Behind the ring pull and the lock post on each middle door of a cabinet sits a plate that protects the lacquer and gives the post a hard seat. The origin is the ring's fixing, on the centreline of a stile 30 mm wide; x points to the door's free edge, z up.

- The ring's fixing has a neck that seats in a 6 mm hole.
- The lock post has a 10 x 24 mm foot centred at x = 4, z = 44. Two M3 screws pass through at z = 36.5 and 51.5, and the post must be adjustable into line.
- Round-head wood screws, 2 mm, sit at x = 0, z = -77 and 111.
- A fixed brass tongue passes the free edge, its near face at x = 14.7. The stile is notched for it, back to x = 13.5.
- A 100 N pull at the ring.
- Left and right doors mirror each other; 240 a year in all.

A flat plate with no countersinks or bends can be turned over, so one pattern serves both doors. The round-head screws allow that.

It is laser-cut from 1.5 mm brass sheet, then darkened. The smallest hole is 2.4 mm, wider than the sheet is thick, which keeps the cut clean. The plate is 28 mm wide: it leaves 1 mm of wood at each edge of the stile, except at the tongue's notch, which it overhangs by 0.5 mm, and clears the passing tongue by 0.7 mm. It is 238 mm high, which puts 25 mm of metal beyond each wood screw. Its corners are rounded to 2 mm, so they don't catch a sleeve.

The ring's hole is 6 mm, to seat the neck. The two holes for the lock post are 4 mm for M3 screws, so the post can move 0.5 mm in any direction before it is tightened.

The model, in CadQuery:

```python
"""Lock plate, as it lies on the left door. The origin is the middle of its back, and y points up the stile; the ring's hole is at y = -17.

PLATE_Z, INNER_PULL_Z and LOCK_Z are heights above the floor.
"""

import cadquery as cq

PLATE_W, PLATE_H, PLATE_T, PLATE_R, PLATE_Z = 28, 238, 1.5, 2, 1163
FIXING_CLEAR = 2.4
FIXING_IN = 25
FIXING_Z = (FIXING_IN - PLATE_H / 2, PLATE_H / 2 - FIXING_IN)
INNER_PULL_Z, LOCK_Z = 1146, 1190
EYE_HOLE = 6
LOCK_IN = 4
THREAD_CLEAR = 4
THREAD_Z = (-7.5, 7.5)
LOCK_PLATE_HOLES = [
    *[(0, z, FIXING_CLEAR) for z in FIXING_Z],
    (0, INNER_PULL_Z - PLATE_Z, EYE_HOLE),
    *[(LOCK_IN, LOCK_Z + z - PLATE_Z, THREAD_CLEAR) for z in THREAD_Z],
]

plate = (
    cq.Workplane("XY")
    .box(PLATE_W, PLATE_H, PLATE_T, centered=(True, True, False))
    .edges("|Z")
    .fillet(PLATE_R)
)
for x, y, d in LOCK_PLATE_HOLES:
    plate = plate.faces(">Z").workplane(origin=(x, y, PLATE_T)).hole(d)

result = plate
```
